Design the pinion that sits on the servo motor of a robot's forearm roll axis.

Measure from the motor's mounting face along its shaft. The shaft is 30 mm long, the first 5 mm a 20 mm shoulder and the rest 14 mm in diameter, with an M4 thread in its end. Its 5 mm wide key lies between 7 and 28 mm, with its top 8.9 mm from the axis. The mating wheel has 63 teeth of module 1, 20° pressure angle. It lies between 46 and 56 mm, on an axis 40.5 mm away, and the stage must reduce 3.5:1.

The pinion goes in with the motor, through a 27 mm hole. Two pilots in series place the motor, so the mesh needs 0.10 mm of backlash; the wheel supplies 0.03 of it.

Peak torque is 2.9 N·m, reversing, at up to 3,900 rpm in oil. 800 a year.

The ratio asks for 18 teeth of module 1, whose root diameter is 15.5 mm. A 14 mm bore would leave 0.75 mm under the teeth, so they can't sit on the shaft. They also have to reach a wheel that starts 16 mm beyond the shaft's end. The pinion therefore becomes a sleeve with its teeth out in front.

The sleeve is 24 mm in diameter, has 5 mm walls and passes the 27 mm hole. An M4 screw through the toothed end draws it against the shaft's end. The shaft is free for just 25 mm, and with a bore as deep the sleeve might meet the shoulder first. The bore is therefore 24.5 mm deep, and the sleeve ends 5.5 mm from the mounting face, 0.5 mm short of the shoulder. The key lies in a 5 mm slot milled right through the wall and open at the motor's end.

The teeth run from 45 to 57 mm, 1 mm past the wheel on each side. Behind them a 15 mm neck, 12 mm long and below the root, lets a small hob run out. The sleeve stands 4.25 mm above the root, so a 32 mm hob needs 10.9 mm of neck, but a usual 50 mm one needs 13.9 mm and would cut into the sleeve. A disc that grinds the flanks must be as small. The teeth are 0.07 mm thin, which makes up the backlash.

16MnCr5 is turned, slotted, hobbed, case-hardened and ground.

The model, in FreeCAD:

```python
"""J4 pinion, for the forearm's roll axis. z = 0 is the motor's mounting face and the shaft points toward -z, so the brief's distances are negative here."""

import FreeCAD as App
import Part
from FreeCAD import Vector
from math import acos, cos, degrees, pi, radians, sin, tan

LEAD_IN = 0.5
CLEAR = {3: 3.4, 4: 4.5, 5: 5.5, 6: 6.6, 8: 9, 10: 11, 12: 13.5, 16: 18}
AXIS = Vector(0, 0, 1)

# module, teeth, thinned: what comes off each tooth for backlash, in modules
J4_MOTOR_PINION = (1, 18, 0.07)  # two pilots in series place it, so its mesh has more backlash

# steps (diameter, the height at which it ends) along z
START = -57
OUTSIDE = [(20, -45), (15, -33), (24, -5.5)]
INSIDE = [(CLEAR[4], -30), (14, -5.5)]  # ends 0.5 short of the shaft's shoulder, so that it seats on the shaft's end

# width, height, length, seat: DIN 6885 A; seat: its floor's distance from the axis
SLEEVE_SLOT, SLEEVE_SLOT_AT = (5, 8, 30, 5.5), -14


def polar(radius, angle):
    return Vector(radius * cos(radians(angle)), radius * sin(radians(angle)), 0)


def flanks(steps, out):
    """One side of the turned piece as (radius, height), from its start to its end, with a lead-in on every edge."""
    line, start = [], START
    for k, (d, stop) in enumerate(steps):
        for z, other, way in ((start, k - 1, 1), (stop, k + 1, -1)):
            rise = out * (d - steps[other][0]) / 2 if 0 <= other < len(steps) else 2
            edge = 0 if d < 5 or rise < 0.9 else LEAD_IN if rise >= 2 and d > 20 else 0.3
            line += [(d / 2 - out * edge, z), (d / 2, z + way * edge)][::way] if edge else [(d / 2, z)]
        start = stop
    return line


def turn():
    corners = flanks(OUTSIDE, 1) + flanks(INSIDE, -1)[::-1]
    points = [Vector(r, 0, z) for r, z in corners]
    profile = Part.Face(Part.makePolygon(points + points[:1]))
    return profile.revolve(Vector(0, 0, 0), AXIS, 360)


def flank_angle(gear, radius):
    """Half the angle that a 20 degree involute tooth takes at a radius."""
    module, teeth, thinned = gear
    involute = lambda a: tan(a) - a
    base = module * teeth / 2 * cos(radians(20))
    return degrees((pi / 2 - thinned) / teeth + involute(radians(20)) - involute(acos(min(base / radius, 1))))


def cut_teeth(blank, gear, start, end):
    """Hobs a spur gear's teeth, the first of them on +x."""
    module, teeth, _ = gear
    pitch = module * teeth / 2
    root, tip = pitch - 1.25 * module, pitch + 1.1 * module
    low = pitch * cos(radians(20))
    radii = [root] + [low + (tip - low) * share for share in (0, 0.1, 0.3, 0.6, 1)]
    sides = [[polar(r, way * (180 / teeth - flank_angle(gear, r))) for r in radii] for way in (-1, 1)]
    curves = []
    for side in sides:
        curve = Part.BSplineCurve()
        curve.interpolate(side[1:])
        curves.append(curve.toShape())
    gap = Part.Face(Part.Wire([
        Part.makeLine(sides[0][0], sides[0][1]),
        curves[0],
        Part.Arc(sides[0][-1], Vector(tip, 0, 0), sides[1][-1]).toShape(),
        curves[1],
        Part.makeLine(sides[1][1], sides[1][0]),
        Part.makeLine(sides[1][0], sides[0][0]),
    ]))
    gap.translate(Vector(0, 0, start))
    cutter = gap.extrude(Vector(0, 0, end - start))
    return blank.cut([cutter.rotated(Vector(0, 0, 0), AXIS, (k + 0.5) * 360 / teeth) for k in range(teeth)])


def key_shape(key, middle):
    """A round-ended key on a shaft along z, standing toward +x."""
    width, height, length, seat = key
    r = width / 2
    bottom, top = middle - length / 2 + r, middle + length / 2 - r
    a, b = Vector(seat, -r, bottom), Vector(seat, r, bottom)
    c, d = Vector(seat, r, top), Vector(seat, -r, top)
    outline = Part.Wire([
        Part.Arc(a, Vector(seat, 0, bottom - r), b).toShape(),
        Part.makeLine(b, c),
        Part.Arc(c, Vector(seat, 0, top + r), d).toShape(),
        Part.makeLine(d, a),
    ])
    return Part.Face(outline).extrude(Vector(height, 0, 0))


# half a tooth round, the blank's seam falls in a tooth gap and in the sleeve's slot
pinion = turn().rotated(Vector(0, 0, 0), AXIS, 180 / J4_MOTOR_PINION[1])
pinion = cut_teeth(pinion, J4_MOTOR_PINION, START, OUTSIDE[0][1])
pinion = pinion.cut(key_shape(SLEEVE_SLOT, SLEEVE_SLOT_AT))

result = pinion
Part.show(result)
```
